Closes one end of a submerged motor's dry room and carries a shaft bearing.

- Datum: end face of the motor's steel sleeve, on the shaft axis; "out" is away from the motor.
- Sleeve: 69 mm across, with a 2 mm O-ring in a groove of 66.2 mm root, 4 to 6.7 mm in.
- Bearing 22 x 7 mm, from 0 to 7 mm out, in a rubber cup 1.5 mm thick round it and behind it.
- Two lip seals 16 x 5 mm on the 8 mm shaft, from 10.5 mm out, in a 16 H8 seat.
- Four M4 tie rods on 43.5 mm radius, at the diagonals.
- A pump duct rests 3 mm out, with a 30.4 mm hole round the shaft, on three ST3.5 screws at 24 mm radius that reach 10.5 mm in from there. One screw is straight above the shaft, the others 120 degrees to each side.
- The turning windings, 36 mm across, end 8.5 mm in from the datum.
- Loads: 0.2 bar of water, 37 N of shaft thrust.
- 20,000 a year.

Two lip seals, a bearing and an O-ring all depend on this piece keeping its size in warm water, so it is moulded in PBT-GF30, which is stiff and takes up little water.

A 12 mm deep socket, 69.2 mm across at its foot and drafted to 69.4 mm near its mouth, with a 3 mm wall, slips over the sleeve. It squeezes the O-ring from 2 to 1.55 mm, and a flared mouth keeps the ring from being cut. Four ears at the socket's mouth take the tie rods.

The bearing's seat is only moulded, 25 mm across, since the rubber cup takes up its scatter. The lip seals allow no such scatter. Their seat is cored small and bored to 16 mm afterwards.

The duct's screws must not open a path for water. They run into closed bosses with 2 mm of plastic beyond the pilot hole. These bosses stand at 24 mm radius, outside the 36 mm windings.

The part in CadQuery (millimetres):

```python
"""End cap. z points out along the shaft and y up; the datum, the sleeve's end face, is at z = 91 (PUMP_IN)."""

import math
import cadquery as cq

DRAFT = 0.7
SEAT_DRAFT = 0.55
PILOT = 2.8
BOSS_D = 7
PUMP_END = 94
PUMP_WALL = 3
SLEEVE_D = 69
SOCKET_L = 12
BEARING_D, BEARING_W, LIP_SEAL_D, LIP_SEAL_W, LIP_SEAL_AT = 22, 7, 16, 5, 101.5      # 608, and DIN 3760 8 x 16 x 5 in a bore of 16 H8
CUP_T = 1.5
NOSE_R = 15
TIE_R = 43.5
LUG_T = 6
FOOT_R = 24
DIAGONALS = (45, 135, 225, 315)
FOOT_TURNS = (90, 210, 330)
PUMP_IN = PUMP_END - PUMP_WALL
NOSE_TIP = LIP_SEAL_AT + 2 * LIP_SEAL_W + 0.6
SOCKET_R = SLEEVE_D / 2 + 0.1
CASE_R = SOCKET_R + 3.2


def tan(degrees):
    return math.tan(math.radians(degrees))


def polar(r, degrees):
    return r * math.cos(math.radians(degrees)), r * math.sin(math.radians(degrees))


def post(d, root, tip, draft=DRAFT):
    """A drafted boss or core pin, d across at its tip."""
    length = abs(tip - root)
    return cq.Solid.makeCone(d / 2 + length * tan(draft), d / 2, length, cq.Vector(0, 0, root), cq.Vector(0, 0, tip - root))


def pilot(mouth, foot):
    """The cored hole for a tapping screw."""
    return post(PILOT - 0.1, mouth, foot, SEAT_DRAFT)


def nose_section(bored):
    """End wall of the cap, from its rim inward: the seat for two lip seals outside, which is cored small and bored, and a bearing in its cup inside."""
    seat, seal, back = BEARING_D / 2 + CUP_T, LIP_SEAL_D / 2, PUMP_IN + BEARING_W + CUP_T
    mouth, foot = (seal, seal) if bored else (seal - 0.2, seal - 0.3)
    return [(NOSE_R, PUMP_END), (NOSE_R - 0.1, LIP_SEAL_AT - 0.5), (11, LIP_SEAL_AT + 1), (10.8, NOSE_TIP), (seal + 0.5, NOSE_TIP), (mouth, NOSE_TIP - 2 * (seal + 0.5 - mouth)), (foot, LIP_SEAL_AT),
            (5, LIP_SEAL_AT), (5, back + 0.5), (8.5, back + 0.5), (8.5, back), (seat, back), (seat + 0.08, PUMP_IN + 0.6), (seat + 0.6, PUMP_IN)]


def tie_lug(z):
    """An ear for a tie rod, from the face z on."""
    ear = [(CASE_R - 2, -8), (TIE_R + 5.2, -5), (TIE_R + 5.2, 5), (CASE_R - 2, 8)]
    profile = cq.Sketch().polygon([*ear, ear[0]]).vertices(">X").fillet(4)
    lug = cq.Workplane("XY", origin=(0, 0, z)).placeSketch(profile).extrude(LUG_T, taper=1)
    return lug.cut(cq.Workplane("XY", origin=(TIE_R, 0, z)).circle(2.25).extrude(LUG_T))


machined = True

mouth = PUMP_IN - SOCKET_L
cap = (
    cq.Workplane("XZ")
    .polyline([(CASE_R, mouth), (CASE_R - 0.3, PUMP_END), *nose_section(machined), (SOCKET_R, PUMP_IN), (SOCKET_R + 0.1, mouth + 1.5), (SOCKET_R + 0.8, mouth)])
    .close()
    .revolve(360, (0, 0, 0), (0, 1, 0))
    .edges(cq.selectors.RadiusNthSelector(-2))  # outer rim at PUMP_END
    .fillet(2)
)

lug = tie_lug(mouth)
for turn in DIAGONALS:
    cap = cap.union(lug.rotate((0, 0, 0), (0, 0, 1), turn))

feet = cq.Workplane("XY").pushPoints([polar(FOOT_R, turn) for turn in FOOT_TURNS])
cap = cap.union(feet.eachpoint(post(BOSS_D, PUMP_IN, PUMP_END - 13.5)))
cap = cap.cut(feet.eachpoint(pilot(PUMP_END, PUMP_END - 11.5)))

result = cap
```
